Cover over a toy quadcopter's electronics. Datum: rotors' centre on the floor, y rearward, mm.
- Stands on the frame at z 26.2: y −40 to 43, half width 11.8, waist ±22, corners ±25.
- Guards at (±35.7, ±30.7): radius 24.3, plus a nose of radius 5 centred 24.2 out, 43° from x toward the body.
- Screws from below at (±7.6, −17.7), (±7.6, 36.2), 1.4 thick, tips at 31.3; they clamp boards with tops at 27.0.
- Coloured lid, half outline at z 32.5: (11, −15.8), (11.6, −4.7), (19.2, −8.3), (15.7, 4), (11.2, 16), (9.7, 33.5); sides lean out 12°. Hooks at x ±4.5, both ends, barbs' tops at 28.3. A hand presses it with 20 N.
- Plugs at x ±9, y −7.4 to −0.7, top 30.5.
- Button 9 x 3.6 at y 38, flange top 31.3; shield it from knocks.
- Nose face: top at y −39.7, z 28.5, foot 25° rearward; 1.2 thick, its upper edge 0.7 lower at the sides, with the light window along it.
- The electronics need air through the tail.

The 20 N on the lid is the main load, so the opening has a ledge 1 mm wide all round that carries the lid's edge, broken only at the hooks and thinned from below to about 0.4 mm over the two plugs. ABS gives a stiff, good-looking cover at a wall of 1 mm, and moulding forms the bosses and catches with it. Outside the lid's edge, ledge and wall overlap and are 2 mm thick together. At the waist this overlap ends 1.4 to 2.2 mm out, and the wall beyond it is 1 mm: left 2 mm thick, it would be a strip up to 5 mm wide, which may show as a sink mark. Where the opening passes the rear guards' noses, its rim narrows to 0.4 mm at the top; it is only about 1.1 mm high there.

The side walls follow the four guards at 0.2 mm and lean 1° for the mould. The lid's opening has 0.15 mm of play. Behind its edges stand four catches, with undersides at 28.45, for the hooks.

Four 3 mm bosses come down to the boards at 27.0, so the same screws close the body and clamp the boards. Their pilot holes run up close to the skin, which also keeps the thick spots small.

The tail slopes 15°. The button has a collar there with 0.15 mm of play a side, and a ridge just ahead of it, about 0.5 mm high in the middle, takes a knock first. The rim behind the lid runs back into the collar, and a short tie joins each rear catch to the screw boss beside it. A rim that ended 0.5 mm sooner would leave a groove 0.15 mm wide and 0.6 mm deep, and without the ties there would be gaps of 0.14 mm or less, about 4 mm deep. Both are too thin for the mould's steel. Three slots in the tail let air through.

The part in CadQuery (millimetres):

```python
"""Top shell."""

import math
import cadquery as cq

ROTOR_X, ROTOR_Y = 35.7, 30.7
ARM_ANGLE = 43  # from x to the guard's ear that points at the body
Z_SEAM = 26.2  # the frame meets guards and shell
ABS_WALL = 1
SKIN_WALL = 1
NOSE_WALL = 1.2
DRAFT, RIB_DRAFT = 1, 0.6
PLAY, SNAP_PLAY = 0.1, 0.15  # beside a fitted piece, and behind a barb
PILOT_D = 1.1
BOSS_D = 3
RING_R = 24.3
EAR_ANGLE, EAR_R = 37, 5
BODY_HALF, Y_NOSE = 11.8, -40
Y_TAIL, TAIL_CORNER, TAIL_SLOPE = 43, 3, 15
WAIST_X, WAIST_TIP = 22, (25, 8)
GUARD_GAP, CANOPY_GAP = 0.2, 0.15
CROWN = 0.5
FLANK_STEPS = (2, 4, 8, 18)
SKIN = [  # y, crown height, shoulder x, fall of the flank at each step beyond the shoulder
    (-43, 29.8, 11.2, (3.2, 4.6, 5.6, 6.4)),
    (-35, 31.3, 10.6, (2.7, 3.9, 4.8, 5.8)),
    (-27, 32.5, 9.9, (2.1, 3.2, 4.1, 5.3)),
    (-19, 33.4, 9.2, (1.7, 2.7, 3.7, 5.2)),
    (-11, 34.0, 8.9, (1.5, 2.6, 3.8, 5.6)),
    (-3, 34.4, 8.8, (1.1, 2.1, 3.9, 6.2)),
    (5, 34.7, 8.8, (1.0, 2.1, 4.1, 6.5)),
    (13, 34.9, 8.8, (1.1, 2.4, 4.3, 6.6)),
    (21, 35.0, 8.7, (1.6, 3.1, 4.8, 6.8)),
    (29, 35.0, 8.5, (2.2, 4.0, 5.3, 6.8)),
    (37, 34.9, 8.3, (2.6, 4.5, 5.6, 6.8)),
    (45, 34.7, 8.2, (2.7, 4.6, 5.6, 6.8)),
]
Z_CREST = 35
CANOPY_FRONT, CANOPY_REAR = -15.8, 33.5
CANOPY = [(11, CANOPY_FRONT, 0.4), (11.6, -4.7, 1.3), (19.2, -8.3, 2), (15.7, 4, 8), (11.2, 16, 12), (9.7, CANOPY_REAR, 1.5)]  # x, y, corner radius
LEDGE = 1
SEAT_BEVEL, Z_CANOPY_EDGE = 12, 32.5  # the canopy's side edges lean outward
CANOPY_RIM = [(11.8, -17, 0.5), (11.8, -4.8, 0.5), (*CANOPY[2][:2], 3.2), *CANOPY[3:5], (10.8, 36, 1.5)]  # the same for the double wall round the canopy, before it is grown
HOOK_X = 4.5
HOOK_W = 3
Z_HOOK = 28.3
CATCH_TIE = (6.2, 7.4, 34.3, 35.7)  # x and y of the tie between a rear catch and its screw boss
BODY_SCREWS = [(side * 7.6, y) for y in (-17.7, 36.2) for side in (1, -1)]
BOSS_FLOORS = (32.1, 32.1, 33, 33)  # the shell's bosses are cored up to its wall
RIDGE, Y_RIDGE, RIDGE_H = (10.8, 1.3), 34.6, 0.3  # behind the canopy's crest; it takes a knock for the button
TAIL_SLOTS, TAIL_SLOT_W, TAIL_SLOT_H, TAIL_SLOT_PITCH = 3, 1.5, 2.6, 3
NOSE_TILT = 25
NOSE_TOP = (0, -39.7, 28.5)
NOSE_ARCH = 0.7
BROW_RIB_X, Y_BROW_RIB, Z_BROW_RIB = 2.5, -36.5, 27.5
Z_BELLY = 13.5
BOARD_T = 0.8
Z_BOARD_TOP = Z_SEAM + BOARD_T
PLUG_PITCH = 1.25
SOCKET_L = 5.5
SOCKET_H = 3.5
SOCKET_END = 1.5
PLUG_OUT = 1.2
MOTOR_SOCKET_X = 9
Y_MOUTH = 6.2
BUTTON_SIZE = (9, 3.6)
Y_BUTTON = 38
Z_COLLAR = 31.6
FAR = 60  # cutters reach this far


def tan(degrees):
    return math.tan(math.radians(degrees))


def polar(r, degrees):
    return (r * math.cos(math.radians(degrees)), r * math.sin(math.radians(degrees)))


def both_sides(half):
    """An anticlockwise outline from its right half."""
    rising = sorted((half, half[::-1]), key=lambda points: points[0][1])[0]
    return [*rising, *[(-x, y) for x, y in reversed(rising)]]


def rotor_place(sx, sy):
    """A rotor's axis on the floor, with x toward the guard's ear that points at the body."""
    dx, dy = polar(1, ARM_ANGLE)
    return cq.Location((sx * ROTOR_X, sy * ROTOR_Y, 0), (0, 0, 1), math.degrees(math.atan2(-sy * dy, -sx * dx)))


CORNERS = [(-1, -1), (1, -1), (1, 1), (-1, 1)]
ROTORS = [rotor_place(*corner) for corner in CORNERS]
NOSE = cq.Location(NOSE_TOP, (1, 0, 0), 90 + NOSE_TILT)


def post(d, z0, z1, draft=DRAFT):
    """A drafted boss or pin from its root at z0 to its free end at z1, where it is d across."""
    root = d / 2 + abs(z1 - z0) * tan(draft)
    outline = [(0, z0), (root, z0), (d / 2, z1), (0, z1)]
    return cq.Workplane("XZ").polyline(outline).close().revolve(360, (0, 0, 0), (0, 1, 0))


def bore(d, mouth, end, draft=0, lead=0.2):
    """A cored hole from z = mouth to z = end, d across at half its depth, with a lead-in."""
    inward, slope = math.copysign(lead, end - mouth), abs(end - mouth) / 2 * tan(draft)
    outline = [(0, mouth), (d / 2 + slope + lead, mouth), (d / 2 + slope, mouth + inward), (d / 2 - slope, end), (0, end)]
    return cq.Workplane("XZ").polyline(outline).close().revolve(360, (0, 0, 0), (0, 1, 0))


def pilot(mouth, end):
    return bore(PILOT_D, mouth, end, RIB_DRAFT)


def block(x0, x1, y0, y1, z0, z1, draft=0):
    """A rib or pocket of that size at z0, which narrows toward z1 by its draft, or widens if that is negative."""
    wide, narrow = (z0, z1) if draft >= 0 else (z1, z0)
    spread = 2 * abs(z1 - z0) * tan(max(-draft, 0))
    base = cq.Plane(origin=((x0 + x1) / 2, (y0 + y1) / 2, wide), xDir=(1, 0, 0), normal=(0, 0, 1 if narrow > wide else -1))
    return cq.Workplane(base).rect(abs(x1 - x0) + spread, abs(y1 - y0) + spread).extrude(abs(z1 - z0), taper=abs(draft))


def along_x(outline, x0, x1):
    """A prism of a (y, z) outline."""
    return cq.Workplane("YZ", origin=(x0, 0, 0)).polyline(outline).close().extrude(x1 - x0)


def teardrop(grow, z):
    """A ring's outline with the ear that fills the corner beside the body."""
    r, tip, centre = RING_R + grow, EAR_R + grow, (RING_R - EAR_R) / polar(1, EAR_ANGLE)[0]
    (ax, ay), (bx, by) = polar(r, EAR_ANGLE), polar(tip, EAR_ANGLE)
    return (
        cq.Workplane("XY", origin=(0, 0, z))
        .moveTo(ax, ay)
        .threePointArc((-r, 0), (ax, -ay))
        .lineTo(centre + bx, -by)
        .threePointArc((centre + tip, 0), (centre + bx, by))
        .close()
        .val()
    )


def body_plan(inset, z):
    """Nose, waist and tail in plan, before the rings are taken out."""
    x, (tip_x, tip_y) = BODY_HALF, WAIST_TIP
    tail = both_sides([(tip_x, tip_y), (tip_x, ROTOR_Y), (x, ROTOR_Y), (x, Y_TAIL - TAIL_CORNER), (x - TAIL_CORNER, Y_TAIL)])
    plan = (
        cq.Workplane("XY", origin=(0, 0, z))
        .polyline([(-x, Y_NOSE), (x, Y_NOSE), (x, -ROTOR_Y), (tip_x, -ROTOR_Y), (tip_x, -tip_y)])
        .threePointArc((WAIST_X, 0), (tip_x, tip_y))
        .polyline(tail[1:], includeCurrent=True)
        .threePointArc((-WAIST_X, 0), (-tip_x, -tip_y))
        .lineTo(-tip_x, -ROTOR_Y)
        .lineTo(-x, -ROTOR_Y)
        .close()
        .val()
    )
    return plan.offset2D(-inset, "intersection")[0] if inset else plan


def skin_section(y, crown, shoulder, falls, depth):
    """Crowned top and hollow flanks at one station, depth under the outer face."""
    line = [cq.Vector(shoulder, y, crown - CROWN), *[cq.Vector(shoulder + step, y, crown - CROWN - fall) for step, fall in zip(FLANK_STEPS, falls)]]
    ways = [cq.Vector(shoulder, 0, -2 * CROWN), *[b - a for a, b in zip(line, line[1:])]]
    normals = [cq.Vector(-way.z, 0, way.x).normalized() for way in ways]
    right = [p - (m + n) * (depth / (1 + m.dot(n))) for p, m, n in zip(line, normals, [*normals[1:], normals[-1]])]
    left = [cq.Vector(-p.x, y, p.z) for p in right]
    feet = [cq.Vector(side[-1].x, y, Z_BELLY) for side in (right, left)]
    flanks = [cq.Edge.makeSpline(side, parameters=[0, *FLANK_STEPS]) for side in (right, left)]
    top = cq.Edge.makeSpline([left[0], cq.Vector(0, y, crown - depth), right[0]], parameters=[0, 1, 2])
    return cq.Wire.assembleEdges([top, flanks[0], *[cq.Edge.makeLine(a, b) for a, b in zip((right[-1], *feet), (*feet, left[-1]))], flanks[1]])


def skin(depth):
    """The solid under the body's upper surface."""
    return cq.Workplane(obj=cq.Solid.makeLoft([skin_section(*row, depth) for row in SKIN]))


def tail_facet(depth):
    """All above the sloping tail."""
    y, z = CANOPY_REAR, Z_CREST - depth / polar(1, TAIL_SLOPE)[0]
    return along_x([(y - 10, z + 10 * tan(TAIL_SLOPE)), (y + 15, z - 15 * tan(TAIL_SLOPE)), (y + 15, FAR), (y - 10, FAR)], -FAR, FAR)


def body_prism(inset):
    """The shell's drafted side walls, which follow the four guards."""
    rise = Z_CREST + 1 - Z_SEAM
    clearing = cq.Solid.makeLoft([teardrop(GUARD_GAP + inset, Z_SEAM), teardrop(GUARD_GAP + inset + rise * tan(DRAFT), Z_SEAM + rise)], True)
    prism = cq.Workplane(obj=cq.Solid.makeLoft([body_plan(inset, Z_SEAM), body_plan(inset + rise * tan(DRAFT), Z_SEAM + rise)], True))
    for rotor in ROTORS:
        prism = prism.cut(clearing.moved(rotor))
    return prism


def canopy_plan(grow, z, outline=CANOPY):
    out = grow + (z - Z_CANOPY_EDGE) * tan(SEAT_BEVEL)
    line = [cq.Vector(x, y, 0) for x, y, _ in outline]
    ways = [(b - a).normalized() for a, b in zip(line, line[1:])]
    normals = [cq.Vector(way.y, -way.x, 0) for way in ways]
    between = [p + (m + n) * (out / (1 + m.dot(n))) for p, m, n in zip(line[1:], normals, normals[1:])]
    corners = [(line[0].x + out, line[0].y - grow), *[(p.x, p.y) for p in between], (line[-1].x + out, line[-1].y + grow)]
    plan = cq.Face.makeFromWires(cq.Wire.makePolygon([cq.Vector(x, y, z) for x, y in both_sides(corners)], close=True))
    for (x, y), (_, _, radius) in zip(corners, outline):
        pair = [min(plan.Vertices(), key=lambda v: (v.Center() - cq.Vector(side * x, y, z)).Length) for side in (1, -1)]
        plan = plan.fillet2D(radius, pair)
    return plan.outerWire()


def canopy_prism(grow):
    return cq.Workplane(obj=cq.Solid.makeLoft([canopy_plan(grow, z) for z in (Z_SEAM + 0.5, Z_CREST + 0.5)], True))


def nose_opening():
    """The nose's face under its arched upper edge."""
    x = BODY_HALF + 1
    fall = NOSE_ARCH * (x / BODY_HALF) ** 2
    return (
        cq.Workplane(cq.Plane(NOSE))
        .workplane(offset=-NOSE_WALL - PLAY)
        .moveTo(-x, PLAY - fall)
        .threePointArc((0, PLAY), (x, PLAY - fall))
        .lineTo(x, -FAR / 3)
        .lineTo(-x, -FAR / 3)
        .close()
        .extrude(4)
    )


def tail_slots():
    return (
        cq.Workplane("XY", origin=(0, Y_TAIL, Z_SEAM))
        .rarray(TAIL_SLOT_PITCH, 1, TAIL_SLOTS, 1)
        .rect(TAIL_SLOT_W, 3 * SKIN_WALL)
        .extrude(TAIL_SLOT_H, taper=3 * DRAFT)
    )


def socket_room(play):
    """The canopy's ledge clears the front motor sockets."""
    half = socket_width(2) / 2 + play
    return block(-half, half, -PLUG_OUT - play, SOCKET_L + play, 0, SOCKET_H + play)


HOOKS = [cq.Location((side * HOOK_X, y, 0), (0, 0, 1), turn) for y, turn in ((CANOPY_FRONT, 180), (CANOPY_REAR, 0)) for side in (1, -1)]


def socket_width(poles):
    return (poles - 1) * PLUG_PITCH + 2 * SOCKET_END


MOTOR_SOCKETS = [(side * MOTOR_SOCKET_X, -Y_MOUTH, Z_BOARD_TOP) for side in (-1, 1)]

low = SKIN_WALL + LEDGE

# the double wall that carries the canopy's edge; at the rear it runs into the button's collar
rim = cq.Workplane(obj=cq.Solid.makeLoft([canopy_plan(1.4 * LEDGE, z, CANOPY_RIM) for z in (Z_SEAM - 0.5, Z_CREST + 0.5)], True))
rim = rim.intersect(block(-FAR, FAR, CANOPY_FRONT - 1.4 * LEDGE, CANOPY_REAR + 1.9 * LEDGE, Z_CREST, Z_SEAM, DRAFT))

# under nose, tail and the waist beside the canopy
high_room = skin(SKIN_WALL).cut(tail_facet(SKIN_WALL)).cut(rim).intersect(body_prism(SKIN_WALL))

# under the canopy's ledge
low_room = skin(low).intersect(block(-FAR, FAR, CANOPY_FRONT - 2, CANOPY_REAR + 2, 0, FAR)).intersect(body_prism(SKIN_WALL))

recess = canopy_prism(CANOPY_GAP).cut(skin(SKIN_WALL))

fittings = cq.Workplane()
for x, y in BODY_SCREWS:
    fittings = fittings.union(post(BOSS_D, Z_CREST, Z_BOARD_TOP).translate((x, y, 0)))
catch = block(-HOOK_W / 2 - 1, HOOK_W / 2 + 1, CANOPY_GAP, CANOPY_GAP + LEDGE, Z_HOOK + SNAP_PLAY, Z_CREST, -RIB_DRAFT)
for hook in HOOKS:  # catches for the canopy's hooks
    fittings = fittings.union(catch.val().moved(hook))
for side in (1, -1):  # ties fill the thin gaps between the rear catches and the screw bosses
    fittings = fittings.union(block(side * CATCH_TIE[0], side * CATCH_TIE[1], *CATCH_TIE[2:], Z_HOOK + SNAP_PLAY, Z_CREST, -RIB_DRAFT))
for side in (1, -1):  # two ribs back the light window's upper edge
    fittings = fittings.union(
        block(side * BROW_RIB_X - ABS_WALL / 2, side * BROW_RIB_X + ABS_WALL / 2, Y_NOSE + SKIN_WALL / 2, Y_BROW_RIB, Z_BROW_RIB, Z_CREST, -RIB_DRAFT)
    )
collar = (  # the button's guide
    cq.Workplane("XY", origin=(0, Y_BUTTON, Z_COLLAR))
    .slot2D(*(size + 2 * (ABS_WALL + PLAY * 1.5) for size in BUTTON_SIZE))
    .extrude(Z_CREST - Z_COLLAR, taper=-DRAFT)
)
fittings = fittings.union(collar).intersect(skin(SKIN_WALL / 2)).cut(tail_facet(SKIN_WALL / 2))

ridge = (
    cq.Workplane("XY", origin=(0, Y_RIDGE, Z_CREST - SKIN_WALL))
    .slot2D(*RIDGE)
    .extrude(2 * SKIN_WALL, taper=3 * DRAFT)
    .intersect(skin(-RIDGE_H))
)

shell = (
    skin(0)
    .cut(tail_facet(0))
    .intersect(body_prism(0))
    .cut(high_room)
    .cut(low_room)
    .union(fittings)
    .union(ridge)
    .cut(recess)
    .cut(canopy_prism(-LEDGE))
)
hook_slot = block(-HOOK_W / 2 - 0.2, HOOK_W / 2 + 0.2, -2 * LEDGE, CANOPY_GAP, Z_SEAM, FAR)
for hook in HOOKS:
    shell = shell.cut(hook_slot.val().moved(hook))
for socket in MOTOR_SOCKETS:
    shell = shell.cut(socket_room(PLAY).translate(socket))
shell = shell.cut(nose_opening()).cut(tail_slots())
button_hole = (
    cq.Workplane("XY", origin=(0, Y_BUTTON, Z_COLLAR))
    .slot2D(*(size + 3 * PLAY for size in BUTTON_SIZE))
    .extrude(Z_CREST - Z_COLLAR)
)
shell = shell.cut(button_hole)
for (x, y), end in zip(BODY_SCREWS, BOSS_FLOORS):
    shell = shell.cut(pilot(Z_BOARD_TOP, end).translate((x, y, 0)))

result = shell
```
